Design the first segment of a prosthetic middle finger, bent by a cord and straightened by springs. Datum: the knuckle pin's axis; y toward the fingertip, z out of the back of the hand.

- Knuckle: turns freely on a fixed 3 mm pin between round hand cheeks of 8.2 mm radius, 11 mm apart. The hollow between them has a radius of 5.05 mm. Above the pin the hand has a stop face at y = 0; below, its face slopes back at 45°.
- Mid joint: a 3 mm pin at y = 32.5, z = 0, held fast here, carries the fingertip's tongue, 8.8 mm wide with a radius of 4.3 mm.
- Both joints bend 0 to 90° toward the palm.
- A torsion spring 4.7 mm long sits on each pin, inside the tongue. Its legs lie along y at z = 1.75, 9.5 mm long at the knuckle and 7 mm at the mid joint.
- The 0.8 mm cord enters 9.7 mm from the knuckle pin and passes 4.7 mm below the mid pin. It pulls 24 N, briefly 88 N.
- Width available: 20 mm. Up to 50 °C. 60 a year.

Two hinges, a cord and two springs meet in a piece 44 mm long, so I print it in PETG, which stands 50 °C, and drill the pin holes afterwards.

The rear end is a tongue 10.4 mm wide, with 0.3 mm of play at each cheek and a 3.2 mm hole that turns on the pin. A 5 mm slot in it takes the spring. Its shoulder above the pin meets the hand's stop face at straight, and a 45° face below meets the hand's at 90°.

The front end is a fork, 9.4 mm between cheeks about 2.6 mm thick. Their holes are reamed to 2.97 mm and grip the mid pin. A seat behind the pin takes the spring's leg.

The cord enters over a lip of 3 mm radius, so it isn't bent over a sharp edge at 88 N, and runs on in a channel 1.6 mm wide, twice its own thickness. The palm face is flat, 9 mm below the pins.

The model, in CadQuery:

```python
"""Middle finger base."""

import math
import cadquery as cq

LENGTH, ROOT, MID = 32.5, 16.6, 14.6  # between the pins; widths at the knuckle and at the mid joint
KNUCKLE_R, MID_R = 8.2, 7.3  # the cheeks' radii
TONGUES = {"Knuckle": (10.4, 4.6, 3), "Mid": (8.8, 4.3, 2.6)}  # width, radius about the pin, radius of the corners on the back
BASE_FLAT = 9
RELIEF = 45
SIDE_PLAY, ROUND_PLAY, SEAM, LEAD_IN = 0.3, 0.45, 0.6, 0.4
PIN_D = 3
PIN_TIGHT = 2.97
PIN_FREE = 3.2
SPRING_WIRE = 0.5
SPRINGS = {"Knuckle": (2.8, 9.5, 110), "Mid": (2.2, 7, 45)}  # coil radius, leg, preload angle: 7.7 N mm at straight and 0.07 a degree, 4.0 and 0.09
SPRING_SLOT, LEG_SEAT = 5, PIN_D / 2 + SPRING_WIRE
CORD_D = 0.8
CORD_HOLE = 1.6
KNUCKLE_LEVER = 9.7
BASE_LIP = 3


def running(steps):
    """The distance run at the start and after each step."""
    run = [0]
    for step in steps:
        run.append(run[-1] + step)
    return run


def step_at(run, s):
    """The index of the step in which the distance s falls."""
    return min(sum(r <= s for r in run), len(run) - 1) - 1


def section(xa, ya, xb, yb, z0, z1, mid, upper, lower):
    """An upright outline between two points of the plan. Fullness 2 is an ellipse, 6 nearly square."""
    a, b, fine = cq.Vector(xa, ya, mid), cq.Vector(xb, yb, mid), []
    for k in range(361):
        across, up = math.sin(math.radians(k)), -math.cos(math.radians(k))
        n, high = (upper, z1 - mid) if up > 0 else (lower, mid - z0)
        r = (abs(across) ** n + abs(up) ** n) ** (-1 / n)
        fine.append((a + b) * 0.5 + (b - a) * (0.5 * r * across) + cq.Vector(0, 0, high * r * up))
    run = running((q - p).Length for p, q in zip(fine, fine[1:]))
    points = []
    for k in range(28):
        s = run[-1] * k / 28
        i = step_at(run, s)
        points.append(fine[i] + (fine[i + 1] - fine[i]) * ((s - run[i]) / (run[i + 1] - run[i])))
    way = lambda k: (points[k + 1] - points[k - 1]) * (2 / 3) - (points[k + 2] - points[k - 2]) * (1 / 12)
    spans = ((-5, 5), (5, 23))  # the underside, and the rest
    return cq.Wire.assembleEdges([
        cq.Edge.makeSpline(
            [points[k] for k in range(i, j + 1)],
            tangents=[way(i), way(j)],
            parameters=[float(k) for k in range(j - i + 1)],
            scale=False,
        )
        for i, j in spans
    ])


def even(rows, count, sizes):
    """Rows at even steps, on curves through the given rows that never overshoot them."""
    steps = [math.dist(a[:sizes], b[:sizes]) for a, b in zip(rows, rows[1:])]
    rates = [[(v - u) / h for u, v in zip(a, b)] for a, b, h in zip(rows, rows[1:], steps)]
    slopes = [rates[0], *([2 * p * q / (p + q) if p * q > 0 else 0 for p, q in zip(a, b)] for a, b in zip(rates, rates[1:])), rates[-1]]
    run, out = running(steps), []
    for i in range(count):
        s = run[-1] * i / (count - 1)
        k = step_at(run, s)
        t, h = (s - run[k]) / steps[k], steps[k]
        out.append([(1 + 2 * t) * (1 - t) ** 2 * a + t * (1 - t) ** 2 * h * p + t * t * (3 - 2 * t) * b + t * t * (t - 1) * h * q
                    for a, b, p, q in zip(rows[k], rows[k + 1], slopes[k], slopes[k + 1])])
    return out


def skin(rows, count):
    return cq.Workplane(obj=cq.Solid.makeLoft([section(*row) for row in even(rows, count, 6)]))


def lead_hole(d, depth, over=0):
    """A hole that goes down from z = 0, with a chamfer at its mouth; on a curved face the chamfer runs on over it."""
    return (
        cq.Workplane("XZ")
        .polyline([(0, over), (0, -depth), (d / 2, -depth), (d / 2, -LEAD_IN), (d / 2 + LEAD_IN + over, over)])
        .close()
        .revolve(360, (0, 0), (0, 1))
    )


def polar(r, angle):
    return r * math.cos(math.radians(angle)), r * math.sin(math.radians(angle))


def nose(width, radius, height, back=0):
    """A tongue's back, rounded in plan."""
    return (
        cq.Workplane("XY")
        .box(width, 30 + back, height, centered=(True, False, False))
        .edges("|Z and <Y")
        .fillet(radius)
        .translate((0, -back, 0))
    )


def side_profile(points, radius, half_width):
    """A polygon in side view, joined with a disc about the pin."""
    disc = cq.Workplane("YZ").circle(radius).extrude(half_width, both=True)
    return cq.Workplane("YZ").polyline(points).close().extrude(half_width, both=True).union(disc)


def spring_sag(joint):
    """The legs press the coil down onto its pin."""
    return SPRINGS[joint][0] - (SPRING_WIRE + PIN_D) / 2


def fork_cut(joint, cheek_r):
    """What the piece behind a pin loses: it keeps two round cheeks, a stop on the back and a seat for the spring's leg."""
    tongue, round_r, nose_r = TONGUES[joint]
    gap, corner, heel = tongue + 2 * SIDE_PLAY, nose_r + SIDE_PLAY, polar(14, 180 + RELIEF)
    below = [(0, 0), heel, (heel[0], -30), (30, -30), (30, 0)]
    leg = SPRINGS[joint][1] + 1
    cheeks = cq.Workplane("YZ").circle(cheek_r).extrude(12, both=True)
    return (
        cq.Workplane("YZ")
        .polyline([*below, (30, cheek_r + 8), (0, cheek_r + 8)])
        .close()
        .extrude(12, both=True)
        .cut(cheeks)
        .union(nose(gap, corner, 15))
        .union(nose(gap, corner, 9, SEAM).translate((0, 0, cheek_r - 0.5)))
        .union(side_profile(below, round_r + ROUND_PLAY, gap / 2))
        .union(cq.Workplane("XY").box(SPRING_SLOT, leg, 2).translate((0, -leg / 2, LEG_SEAT - 1)))
    )


def tongue_cut(joint, cheek_r):
    """What the piece ahead of a pin loses: it keeps a tongue, slotted for the spring."""
    (tongue, round_r, nose_r), (coil, leg, _) = TONGUES[joint], SPRINGS[joint]
    behind = [(0, 20), (-30, 20), (-30, -30), polar(30, -RELIEF), (0, 0)]
    keep = side_profile([(0, 0), polar(30, -RELIEF), (30, 0)], round_r, tongue / 2).union(nose(tongue, nose_r, 15))
    slot = side_profile(
        [(0, 0), (0, round_r + 1), (-30, round_r + 1), (-30, -30), polar(30, -RELIEF)],
        coil + SPRING_WIRE / 2 + spring_sag(joint) + 0.2,
        SPRING_SLOT / 2,
    ).union(
        cq.Workplane("XY")
        .box(SPRING_SLOT, leg + 1, 1.4, centered=(True, False, False))
        .translate((0, 0, LEG_SEAT - 1.4))
    )
    cut = side_profile(behind, cheek_r + ROUND_PLAY, 12).cut(keep).union(slot)
    for side in (1, -1):
        hole = lead_hole(PIN_FREE, tongue / 2).rotate((0, 0, 0), (0, 1, 0), side * 90)
        cut = cut.union(hole.translate((side * (tongue / 2 + 0.1), 0, 0)))
    return cut


def base_lip():
    """The centre of the lip over which the cord enters a finger base."""
    return polar(KNUCKLE_LEVER + CORD_D / 2 + BASE_LIP, -RELIEF)


def finger_row(y, width, bottom, top, upper, lower, mid):
    return (-width / 2, y, width / 2, y, bottom, top, mid, upper, lower)


def finger_base():
    top, low = KNUCKLE_R, -BASE_FLAT - 0.7
    rows = [finger_row(-6, ROOT, low, top - 0.1, 2.6, 2.9, 0), finger_row(7, ROOT, low, top - 0.1, 2.4, 2.9, 0),
            finger_row(LENGTH - 5, MID + 0.4, low, MID_R - 0.1, 2.4, 3.6, 0), finger_row(LENGTH + 9, MID - 0.2, low, MID_R - 0.2, 2.5, 4, 0)]
    lip, roof = base_lip(), 0.4 - TONGUES["Mid"][1]
    bend = polar(BASE_LIP, 135)
    above_flat = cq.Workplane("XY").box(40, 100, 40, centered=(True, True, False)).translate((0, 20, -BASE_FLAT))
    pin = lead_hole(PIN_TIGHT, 20, 1).rotate((0, 0, 0), (0, 1, 0), 90).translate((MID / 2, LENGTH, 0))
    # the cord's way
    cord = (
        cq.Workplane("YZ")
        .moveTo(0, roof)
        .lineTo(0, lip[1])
        .lineTo(lip[0] - BASE_LIP, lip[1])
        .threePointArc((lip[0] + bend[0], lip[1] + bend[1]), (lip[0], lip[1] + BASE_LIP))
        .lineTo(LENGTH, lip[1] + BASE_LIP)
        .lineTo(LENGTH, roof)
        .close()
        .extrude(CORD_HOLE / 2, both=True)
    )
    return (
        skin(rows, 8)
        .intersect(above_flat)
        .cut(tongue_cut("Knuckle", top))
        .cut(fork_cut("Mid", MID_R).translate((0, LENGTH, 0)))
        .cut(pin)
        .cut(cord)
    )


result = finger_base()
```
